The index finger of a powered prosthetic hand needs a soft, washable outer skin over its two outer segments, which bend 88° at the middle joint and up to 54° at the next joint, 30 mm further out. Measured from the middle joint, the neighbouring knuckle skin ends 19.4 mm behind, at a section about 19 mm square, with a tongue 2.4 mm long and 0.5 mm thick; the nail's screw stands 40 mm ahead, and its 13.8 × 11 mm nail clamps down over a recess 0.6 mm deep round a 5.4 mm boss. At the screw the nail's underside lies 4.9 mm from the joint's axis toward the back, and it slopes 5° toward the palm at the tip. The hard finger inside is 16 mm wide at the middle joint and 12.4 mm near the tip, the pad presses with up to 28 N on wet or smooth objects, and 100 are needed a year.

The skin has to stretch over two bending joints, grip and keep water out, so it is moulded in silicone with a 1 mm wall. It is one closed thimble, 69 mm long. It narrows toward the tip, so the core can be drawn out through the mouth.

The mouth is stepped inside to half the wall over 2 mm. The neighbour's tongue is bonded there without doubling the thickness, and a seam 0.4 mm wide stays open outside, between the two skins. On the back and palm sides the outside swells by 0.6 mm at this rim.

Under the nail the wall becomes a gasket 0.8 mm thick, with a hole for the boss. The recess is only 0.6 mm deep, so the nail's screw squeezes the gasket by 0.2 mm and seals the one opening in the sleeve's tip. The screw's own hole through the nail lies inside this ring, where the gasket can't seal it, so silicone sealant must go under the screw's head.

Five wavy grooves, 1 mm wide, 0.35 mm deep and 2.2 mm apart, cross the pad. They leave ribs that give wet objects an edge to catch on, and still leave 0.65 mm of wall.

The part in build123d (millimetres):

```python
"""Index sleeve, in the whole hand's coordinates: x runs toward the fingertip and the palm faces +y.
The middle joint lies at x = 231, y = -4, z = 23.5, with its axis along z."""

import functools
import math
from build123d import *

X, Y, Z = Vector(1, 0, 0), Vector(0, 1, 0), Vector(0, 0, 1)
CUT = Mode.SUBTRACT
BOND = 0.015
INDEX_Z, FINGER_PITCH = 23.5, 19.5
FINGERS = {name: (INDEX_Z - k * FINGER_PITCH, *x) for k, (name, *x) in enumerate((("Index", 212, 231, 271), ("Middle", 210, 236, 276), ("Ring", 208, 231, 271), ("Little", 206, 217.5, 251.5)))}
FINGER_Y = -4
NAIL_BACK = 4.8
NAIL_FRONT = 9
NAIL_W = 11
NAIL_Y = -8.9
NAIL_TILT = 5
SLEEVE = 1
LAP = 2
GASKET = 0.8
NAIL_BOSS_R = 2.7
HAND = [(48, -29, 29, -29, 29, 2, 2, 0), (56, -28.5, 28.5, -28.5, 29, 2, 2, 0), (64, -27, 27, -26, 28.5, 2, 2.1, 0), (73, -24.5, 24, -24.5, 27, 2.1, 2.3, 0),
        (82, -23, 22, -25, 27.5, 2.2, 2.5, 0), (92, -22, 21, -27.5, 30, 2.3, 2.6, 2), (102, -22, 20, -31, 34.5, 2.3, 2.7, 4), (110, -22, 19.5, -35.5, 40.5, 2.3, 2.8, 7),
        (118, -22, 19.5, -39, 47, 2.3, 2.8, 9.5), (126, -22, 20, -41, 53.5, 2.3, 2.9, 11.5), (135, -21.5, 20, -43, 55, 2.2, 3, 13), (146, -20.5, 20, -45, 47, 2.3, 3.2, 10),
        (158, -19.5, 19, -47, 38, 3, 3.4, 4), (171, -18.5, 16.5, -46.5, 35.3, 4.7, 4, 1.5), (185.3, -16.7, 14, -45.5, 35, 5, 5, 0), (200, -15, 8.5, -44.8, 33.5, 6, 6, 0)]
HAND_END = HAND[-2][0]
THUMB_TIP = [(0, 171.3, 30, 65.7, 183, 34.3, 40.3, 12.7, 26, 2.3, 0), (1, 182, 35.5, 65, 190, 39, 42.5, 11.5, 26, 2.3, 0), (2, 193, 41, 65, 197, 43, 44.5, 11, 26, 2.3, 0),
             (3, 203.5, 46, 65.5, 204.5, 46.5, 46.5, 10.5, 26, 2.3, 0), (4, 210.5, 49.5, 65, 210.5, 49.5, 48.5, 8, 26, 2.4, 0), (5, 217, 52.5, 64.5, 217, 52.5, 50.5, 6.8, 26, 2.4, 0)]
THUMB_NAIL, THUMB_PAD, THUMB_LINE, TIP_ROUND = (212, 56.3, 58), (214, 51, 57), 26, 7
PAD_RIBS, RIB_PITCH, RIB_DEPTH, RIM_H, RIM_W = 5, 2.2, 0.35, 0.6, 0.35
THUMB_LAP = 0.25  # in stations


def polar(r, angle, z=None):
    x, y = r * math.cos(math.radians(angle)), r * math.sin(math.radians(angle))
    return (x, y) if z is None else Vector(x, y, z)


def spokes(count, first=0):
    return [first + 360 * k / count for k in range(count)]


def steps(a, b, count):
    return [a + (b - a) * k / count for k in range(count + 1)]


def belt(*circles):
    """The face inside a band laid anticlockwise round circles (u, v, r); a corner is (u, v), a hollow has a negative r."""
    circles = [(Vector(c[0], c[1]), c[2] if len(c) > 2 else 0) for c in circles]
    runs = []
    for (a, ra), (b, rb) in zip(circles, circles[1:] + circles[:1]):
        turn = math.atan2((b - a).Y, (b - a).X) - math.acos((ra - rb) / (b - a).length)
        out = Vector(math.cos(turn), math.sin(turn))
        runs.append((a + out * ra, b + out * rb))
    edges = []
    for (p, q), (start, _), (_, r) in zip(runs, runs[1:] + runs[:1], circles[1:] + circles[:1]):
        edges += [Edge.make_line(p, q), *([Edge.make_tangent_arc(q, q - p, start)] if r else [])]
    return Face(Wire(edges))


def disc(r, u=0, v=0):
    return Face(Wire.make_circle(r, Plane((u, v, 0))))


def oval(a0, a1, b0, b1, n_top, n_low, lean=0, count=24):
    """Points round a section, a0 to a1 thick and b0 to b1 high; n is 2 for an ellipse and 5 for nearly square."""
    points = []
    for angle in spokes(count, -90):
        c, s = polar(1, angle)
        n = n_top if s > 0 else n_low
        r = (abs(c) ** n + abs(s) ** n) ** (-1 / n)
        points.append(((a0 + a1) / 2 + (a1 - a0) / 2 * r * c + lean * ((1 + r * s) / 2) ** 3, (b0 + b1) / 2 + (b1 - b0) / 2 * r * s))
    return points


def row_at(rows, x):
    """The row at x, on curves through the given rows that never overshoot them."""
    k = max(0, min(sum(r[0] <= x for r in rows) - 1, len(rows) - 2))
    rate = lambda i, j: (rows[i + 1][j] - rows[i][j]) / (rows[i + 1][0] - rows[i][0])

    def slope(i, j):
        p, q = rate(max(i - 1, 0), j), rate(min(i, len(rows) - 2), j)
        return 2 * p * q / (p + q) if p * q > 0 else 0

    h = rows[k + 1][0] - rows[k][0]
    t = (x - rows[k][0]) / h
    return [(1 + 2 * t) * (1 - t) ** 2 * rows[k][j] + t * (1 - t) ** 2 * h * slope(k, j) + t * t * (3 - 2 * t) * rows[k + 1][j] + t * t * (t - 1) * h * slope(k + 1, j)
            for j in range(1, len(rows[0]))]


def ring(rows, x, inset=0, flare=0):
    here, ahead = row_at(rows, x), row_at(rows, x + 0.01)
    sides = [v + way * inset * min(math.hypot(1, (w - v) / 0.01), 1.3) + out for v, w, way, out in zip(here, ahead, (1, -1, 1, -1), (-flare, flare, 0, 0))]
    return [Vector(x, y, z) for y, z in oval(*sides, *here[4:])]


def thumb_ring(rows, t, inset=0, pleat=0):
    """pleat: how far its web side stands out; that fades toward the thumb's back."""
    *ends, half, heading, full, swell = row_at(rows, t)
    back, web = Vector(ends[:3]), Vector(ends[3:])
    up, span = (back - web).normalized(), (back - web).length
    across = polar(1, heading + 90, 0)
    across = (across - up * across.dot(up)).normalized()
    section = oval(inset - half, half - inset, inset, span - inset, full, 2.2)
    fade = lambda b: math.cos(math.pi / 2 * min(b / span / 0.88, 1) ** 2) ** 2
    out = lambda u, w, b: (across * u + up * min(w, 0)) * pleat * fade(b) + (across * u + up * 1.5 * w) * swell * max(u, 0) ** 2
    return [web + across * v + up * b + out(v / half, b / span * 2 - 1, b) for v, b in section]


def dome(points, depth, way, skew):
    """Rings that close a fingertip; its crown lies toward the nail."""
    middle = sum(points, Vector()) / len(points)
    return [[middle + (p - middle) * c + way * depth * s + skew * (1 - c) for p in points] for c, s in (polar(1, a) for a in (17, 34, 51, 68, 84))]


def loop(points, knots=None):
    return Wire([Edge.make_spline(points, periodic=True, parameters=knots or list(range(len(points) + 1)))])


def skin_of(rings, ruled=False, knots=None):
    return Solid.make_loft([loop(r, knots) for r in rings], ruled)


def finger_rows(name):
    z, seam, joint, screw = FINGERS[name]
    top, low = (3 if name == "Index" else 6), (3 if name == "Little" else 6)
    return [(x, FINGER_Y - back, FINGER_Y + palm, z - half, z + half, *n) for x, back, palm, half, n in (
        (HAND_END, 12.7, 17, 9.7, (top, low)), (194, 11.8, 13, 9.7, (3.2, 3.2)), (seam, 9.6, 9.5, 9.6, (2.8, 2.8)), (joint, 8.8, 8.7, 9.2, (2.9, 2.9)),
        (screw - 10, 7.2, 7.5, 8.2, (2.7, 2.7)), (screw + 3, 6.2, 6.7, 7.3, (2.6, 2.6)))]


@functools.cache
def finger_form(name, start, inset=0, rim=0):
    rows, end = finger_rows(name), FINGERS[name][3] + 3
    rings = [ring(rows, x, inset, rim * math.exp(-((x - start) / 3) ** 2)) for x in steps(start, end, round((end - start) / 2))]
    return skin_of(rings + dome(rings[-1], TIP_ROUND - inset, X, Y * -2))


@functools.cache
def thumb_tip_form(start, inset=0):
    rings = [thumb_ring(THUMB_TIP, t, inset) for t in steps(start, 5, 18)]
    return skin_of(rings + dome(rings[-1], TIP_ROUND - inset, polar(1, THUMB_LINE, 0), polar(2, THUMB_LINE + 90, 0)))


def band_of(rows, start, end, inset):
    return skin_of([ring(rows, x, inset) for x in steps(start, end, 3)])


def nail_outline(grow=0):
    half = NAIL_W / 2 + grow
    return belt((2 - NAIL_BACK - grow, 2 - half, 2), (NAIL_FRONT - 3 + grow, 3.7 - half, 3), (NAIL_FRONT - 3 + grow, half - 3.7, 3), (2 - NAIL_BACK - grow, half - 2, 2))


def nail_place(name):
    if name == "Thumb":
        return Plane(THUMB_NAIL, x_dir=polar(1, THUMB_LINE - 2 * NAIL_TILT, 0), z_dir=polar(1, THUMB_LINE + 90 - 2 * NAIL_TILT, 0)).location
    return Plane((FINGERS[name][3], NAIL_Y, FINGERS[name][0]), x_dir=polar(1, NAIL_TILT, 0), z_dir=polar(1, NAIL_TILT - 90, 0)).location


def nail_bed(name, grow):
    return Solid.extrude(nail_outline(grow), Z * 6).moved(nail_place(name))


def pad_place(name):
    """At the middle of the fingertip, with z toward its pad."""
    if name == "Thumb":
        return Plane(THUMB_PAD, x_dir=polar(1, THUMB_LINE, 0), z_dir=polar(1, THUMB_LINE - 90, 0)).location
    return Plane((FINGERS[name][3] + 1, FINGER_Y, FINGERS[name][0]), x_dir=X, z_dir=Y).location


def sleeve_form(name, inset=0, past=0):
    return thumb_tip_form(-past / 10, inset) if name == "Thumb" else finger_form(name, FINGERS[name][1] - past, inset, 0 if inset else RIM_H)


def sleeve_outside(name):
    """With the wavy grooves between the ribs of its pad."""
    strips = []
    for k in range(PAD_RIBS):
        a, b = ([(RIB_PITCH * (k - PAD_RIBS // 2) + side + 0.35 * (-1) ** i, v) for i, v in enumerate(steps(-4.5, 4.5, 4))] for side in (-0.5, 0.5))
        wave = Wire([Edge.make_spline(a), Edge.make_line(a[-1], b[-1]), Edge.make_spline(b[::-1]), Edge.make_line(b[0], a[0])])
        strips.append(Solid.extrude(Face(wave), Z * 12).moved(pad_place(name)).cut(sleeve_form(name, RIB_DEPTH, 0.2)))
    outside = sleeve_form(name).cut(*strips, nail_bed(name, 0.1))
    return outside.fuse(skin_of([thumb_ring(THUMB_TIP, t, -RIM_H) for t in (-0.01, RIM_W)], True)) if name == "Thumb" else outside


def under_nail(name, depth, grow):
    """The seat of the sleeve's gasket, round the boss of the nail's screw."""
    return Solid.extrude(nail_outline(0.9 + grow).cut(disc(NAIL_BOSS_R + 0.1 - grow)), Z * 6).moved(nail_place(name) * Pos(0, 0, -depth))


def sleeve_room(name):
    """Its mouth is stepped for the lap; the thumb's sleeve has a stud inside that lies on the force sensor."""
    room = sleeve_form(name, SLEEVE, 0.2).cut(under_nail(name, GASKET, 0))
    if name != "Thumb":
        return room.fuse(band_of(finger_rows(name), FINGERS[name][1] - 0.5, FINGERS[name][1] + LAP, SLEEVE / 2 - BOND))
    mouth = skin_of([thumb_ring(THUMB_TIP, t, RIM_H - BOND) for t in steps(-0.05, THUMB_LAP, 3)])
    return room.fuse(mouth).cut(Solid.make_cylinder(3, 5).moved(pad_place(name) * Pos(0, 0, PAD_DEPTH + PAD_T)))


PAD_DEPTH = 4.5
PAD_T = 0.5
name = "Index"

with BuildPart() as part:
    add(sleeve_outside(name))
    add(sleeve_room(name), mode=CUT)

result = part.part
```
